This is the round body of a banjo, which carries the head's pull and every fitting. Heights are below the head's face, and angles run from the neck toward the bass side, anticlockwise when one faces the head. A 6 mm brass ring under the skin sits on top, with its centre at 136.7 mm radius and 3.3 mm down. The neck and the skin's folded edge need an outside radius of 139.7 mm.

Eight lugs pull toward the head with up to 720 N each, through 9.9 mm spigots 14 mm long, 41 mm down, at 31.25° and every 42.5° on. An 18 mm washer inside clamps each one. A strap button with a 7.9 mm spigot sits at 16°, 29 mm down. M5 bolts pass at 0° (29 and 51 mm down) and at 124° (28 and 52 mm). An 8 mm rod with an M6 tail swings in from the open back, and its tail leaves at 180°, 51 mm down. Forty a year, for indoor and festival use.

The lugs set the wall. A 14 mm spigot must stop short of the inside washer, so the wall is 15 mm. Each spigot then presses the wood with 720/(9.9 × 14) = 5.2 MPa, and maple bears about 10.

A wall this thick strains about 6 % if bent in one piece. Four steamed 4 mm plies strain only 1.6 % each. They are glued in a mould with staggered scarfs, turned, drilled in a jig and varnished.

A rebate 6.3 mm down carries the brass ring, with 0.5 mm of play inside it. Above 19.6 mm the outside steps in by 1.5 mm, so the skin hangs free of the wood. The rim runs from 3 to 68 mm down, which leaves 16 mm of maple below the lowest bolt's axis. The back edges are rounded 3 mm.

Spigot holes are 10 and 8 mm, and bolt holes 5.5 mm. The tail hole is 8.5 mm, so the rod's tail can enter at a slant.

CAD program (CadQuery, mm):

```python
"""Rim."""

import math

import cadquery as cq

POT_R = 279.4 / 2  # standard 11 inch head seat
RIM_WALL, RIM_TOP, RIM_BACK, RIM_EDGE = 15, -3, -68, 3
RIM_STEP = 1.5  # lets the skin hang free of the wood
RIM_IN = POT_R - RIM_WALL
SKIN = 0.3
FLESH = 3
RING_D = 6  # tone ring
RING_Z = -SKIN - RING_D / 2
REBATE_R, REBATE_Z = POT_R - RING_D - 0.5, RING_Z - RING_D / 2
HOOP_BACK = -11
HOOP_TRAVEL = 5
RELIEF_Z = HOOP_BACK - FLESH - 2 * SKIN - HOOP_TRAVEL
HOOKS, HOOK_PITCH = 8, 42.5
HOOK_ANGLES = [180 + (i - (HOOKS - 1) / 2) * HOOK_PITCH for i in range(HOOKS)]
LUG_Z = -35
SPIGOT_D = 10
SPIGOT_BACK = 6
BUTTON_ANGLE = 16
BUTTON_Z = -29
BUTTON_SPIGOT_D = 8
BOLT_Z, ROD_Z = -29, -51
BOLT_HOLE = 5.5
ROD_HOLE = 8.5
ARM_ANGLE = 124
LEG_BOLT_ZS = (-28, -52)
SPIGOTS = [*[(angle, LUG_Z - SPIGOT_BACK) for angle in HOOK_ANGLES], (BUTTON_ANGLE, BUTTON_Z)]
BOLTS = [(0, ROD_Z), (0, BOLT_Z), *[(ARM_ANGLE, z) for z in LEG_BOLT_ZS]]
RIM_HOLES = [*[(*at, SPIGOT_D) for at in SPIGOTS[:HOOKS]], (*SPIGOTS[HOOKS], BUTTON_SPIGOT_D),
             *[(*at, BOLT_HOLE) for at in BOLTS], (180, ROD_Z, ROD_HOLE)]


def radial(angle, r, z):
    """A place on the pot whose z points outward and whose y points to the head."""
    c, s = math.cos(math.radians(angle)), math.sin(math.radians(angle))
    return cq.Plane(origin=(-r * s, r * c, z), xDir=(-c, -s, 0), normal=(-s, c, 0))


rim = (  # drawn without its glue lines
    cq.Workplane("XZ")
    .polyline([(RIM_IN, RIM_BACK), (POT_R, RIM_BACK), (POT_R, RELIEF_Z), (POT_R - RIM_STEP, RELIEF_Z), (POT_R - RIM_STEP, REBATE_Z),
               (REBATE_R, REBATE_Z), (REBATE_R, RIM_TOP), (RIM_IN + RIM_EDGE, RIM_TOP), (RIM_IN, RIM_TOP - RIM_EDGE)])
    .close()
    .revolve(360, (0, 0, 0), (0, 1, 0))
    .faces("<Z").edges().fillet(RIM_EDGE)
)
for angle, z, d in RIM_HOLES:
    rim = rim.cut(cq.Workplane(radial(angle, POT_R, z)).circle(d / 2).extrude(-(RIM_WALL + 1)))

result = rim
```
